Two equal halves form the turning case of a cart's differential, and clamp between them a ring gear 14 mm wide, with a 64 mm bore and six 6.6 mm holes on a 76 mm circle. From the case's middle plane, each half houses a bevel gear whose flat back lies at 20 mm and whose 26 mm hub reaches out to 30 mm, carries a ball bearing of 25 × 47 × 12 mm from 38 to 50 mm, and lets a shaft with a 17.6 mm spline pass through; a cross pin, 10 mm thick and 63 mm long, lies in the middle plane and carries two bevel pinions, whose backs lie on a sphere of 26 mm radius about the case's centre. Braking puts 80 N m through the pin, oil has to reach the bevel gears, and 800 halves are needed a year.

Ductile iron suits a hollow piece that is also the plain bearing for gear backs and hub. It is sand-cast over a core and turned all over.

A 63.96 mm spigot centres the ring gear, and a 6 mm flange takes the six screws. Each spigot stops 0.1 mm short of the middle, so the screws clamp the gear and not the halves against each other.

Each half has half of the pin's seat at its joint face, and the ring gear's bore closes over the pin's ends. They carry 80 N m / (2 × 29 mm) = 1.4 kN each, on 10 × 5.5 mm: 25 MPa.

The dome round the gears is at least 5 mm thick, apart from two 6 mm oil holes. A 20 mm bore passes the spline, and leaves 2.5 mm of wall in the bearing's journal.

The model, in CadQuery:

```python
"""Differential half."""

import math
import cadquery as cq

LEAD = 0.5  # lead-in chamfer of seats and shaft ends
FIT = 0.04  # play of pilots and journals, taken off the shaft
SEAT = 0.01  # interference of the ground seats under turning inner rings: k5
B6005 = (25, 47, 12)
FINAL_GEAR_END = 7
SPHERE = 26
SIDE_BACK = 20
SIDE_HUB = 26
SIDE_END = 30
DIFF_PILOT, DIFF_D, DIFF_FLANGE, DIFF_CIRCLE, DIFF_BOLTS, CROSS_PIN = 64, 88, 6, 76, 6, 10
DIFF_GAP, DIFF_BORE = 0.1, 20  # the halves stop short of each other, so that their screws clamp the final gear
OIL_HOLE, OIL_HOLES = 6, [(0, 22.5), (0, -22.5)]
FLOOR = 38
CLEAR = {3: 3.4, 4: 4.5, 5: 5.5, 6: 6.6, 8: 9, 10: 11, 12: 12.5}


def on_sphere(radius, z):
    return math.sqrt(radius**2 - z**2), z


DIFF_SEAT, DIFF_END, DIFF_SPHERE, DIFF_JOURNAL = FINAL_GEAR_END + DIFF_FLANGE, FLOOR + B6005[2], SPHERE + 0.05, B6005[0] + SEAT
# from the top of the spherical seat round the outside to its rim
DIFF_HALF = [
    on_sphere(DIFF_SPHERE, SIDE_BACK + 0.05),
    (SIDE_HUB / 2, SIDE_BACK + 0.05, LEAD),
    (SIDE_HUB / 2, SIDE_END + 1),
    (DIFF_BORE / 2, SIDE_END + 1),
    (DIFF_BORE / 2, DIFF_END),
    (DIFF_JOURNAL / 2, DIFF_END, LEAD),
    (DIFF_JOURNAL / 2, FLOOR),
    (15.5, FLOOR),
    (15.5, 36),
    (19, 32),
    (19, 27),
    (29, DIFF_SEAT),
    (DIFF_D / 2, DIFF_SEAT, LEAD),
    (DIFF_D / 2, FINAL_GEAR_END, LEAD),
    ((DIFF_PILOT - FIT) / 2, FINAL_GEAR_END),
    ((DIFF_PILOT - FIT) / 2, DIFF_GAP, LEAD),
    on_sphere(DIFF_SPHERE, DIFF_GAP),
]


def corners(profile):
    """A profile with each chamfer written out as two points."""
    points = []
    for k, point in enumerate(profile):
        if len(point) == 2:
            points.append(point)
            continue
        here = cq.Vector(*point[:2])
        for other in (profile[k - 1], profile[(k + 1) % len(profile)]):
            cut = here + (cq.Vector(*other[:2]) - here).normalized() * point[2]
            points.append((cut.x, cut.y))
    return points


half = (
    cq.Workplane("XZ")
    .polyline(corners(DIFF_HALF))
    .threePointArc(on_sphere(DIFF_SPHERE, SIDE_BACK / 2), DIFF_HALF[0])
    .close()
    .revolve(360, (0, 0), (0, 1))
)

# half a seat for each end of the cross pin
half = half.cut(cq.Workplane("YZ").circle(CROSS_PIN / 2).extrude(DIFF_D / 2, both=True))

half = (
    half.copyWorkplane(cq.Workplane("XY", origin=(0, 0, DIFF_SEAT)))
    .polarArray(DIFF_CIRCLE / 2, 30, 360, DIFF_BOLTS)
    .hole(CLEAR[6], DIFF_FLANGE)
)

half = (
    half.copyWorkplane(cq.Workplane("XY", origin=(0, 0, DIFF_END)))
    .pushPoints(OIL_HOLES)
    .hole(OIL_HOLE)  # oil for the bevel gears
)

result = half
```
